The operator of a ribbon printer stands in front of its table and should not see or catch on the steel brackets beneath. The table is an aluminium plate 646 mm wide and 20 mm thick, its upper edges at the left and right ends rounded to 6 mm, with M6 threads in its front face at the middle and 287 mm to each side, 11 mm below its top; the brackets are 15.9 mm thick, stand 275 mm to each side, end 1 mm behind that face and reach from 48 to 118 mm below the table's top. A printing screen comes down to 3 mm above the table and overhangs its front, hips and knees press with up to 100 N, ink is wiped off with solvent, and 60 pieces a year are wanted.

This is a flat cover, laser-cut from 1.9 mm DC01 and painted; nothing in the task needs a fold.

Its upper edge lies 2 mm below the table's top, so it stays below the flat surface that hands wipe, and the screen passes 5 mm above it. It is as wide as the table, 646 mm, and hangs down to 122 mm, 4 mm past the brackets. The sides taper to 572 mm at the foot, measured before rounding. The lower corners are rounded to 20 mm for the operator's sake and still just hide the brackets' ends. The upper corners are rounded to 6 mm, like the table's ends, and lie within the table's curve. Square ones would stand √(6² + 4²) − 6 = 1.2 mm out of it, where a wiping hand can be cut on them.

Three 6.6 mm holes take the M6 screws. Below the table 102 mm of sheet hang free: 100 N at the edge, spread over 200 mm, gives 100 × 102 / (200 × 1.9² / 6) = 85 MPa. Near the ends the brackets, 1 mm behind, stop it sooner.

The part in FreeCAD (millimetres):

```python
"""Apron."""

import FreeCAD as App
import Part
from FreeCAD import Vector
from math import sin, tan

BACK = Vector(0, 1, 0)
SKIN = 1.9
CLEAR = {3: 3.4, 4: 4.5, 5: 5.5, 6: 6.6, 8: 9, 10: 11, 16: 17.5}
TABLE_HALF, TABLE_EDGE_R = 323, 6
APRON_H, APRON_FOOT, APRON_SCREWS = 120, 286, [(x, -11) for x in (-287, 0, 287)]


def outline(corners, y):
    """A face square to Y from corners (x, z), or (x, z, radius) where the corner is rounded."""
    points, runs = [Vector(c[0], y, c[1]) for c in corners], []
    for k, (p, corner) in enumerate(zip(points, corners)):
        if len(corner) < 3:
            runs.append([p])
            continue
        a, b = (points[k - 1] - p).normalize(), (points[(k + 1) % len(points)] - p).normalize()
        half, r = a.getAngle(b) / 2, corner[2]
        runs.append([p + a * (r / tan(half)), p + (a + b).normalize() * (r / sin(half) - r), p + b * (r / tan(half))])
    edges = []
    for run, following in zip(runs, runs[1:] + runs[:1]):
        if len(run) == 3:
            edges.append(Part.Arc(*run).toShape())
        if (following[0] - run[-1]).Length > 1e-6:
            edges.append(Part.LineSegment(run[-1], following[0]).toShape())
    return Part.Face(Part.Wire(edges))


apron = outline([(TABLE_HALF, -2, TABLE_EDGE_R), (-TABLE_HALF, -2, TABLE_EDGE_R), (-TABLE_HALF, -28, 10), (-APRON_FOOT, -2 - APRON_H, 20), (APRON_FOOT, -2 - APRON_H, 20), (TABLE_HALF, -28, 10)], -SKIN).extrude(BACK * SKIN)
holes = [Part.makeCylinder(CLEAR[6] / 2, SKIN, Vector(x, -SKIN, z), BACK) for x, z in APRON_SCREWS]

result = apron.cut(holes)
Part.show(result)
```
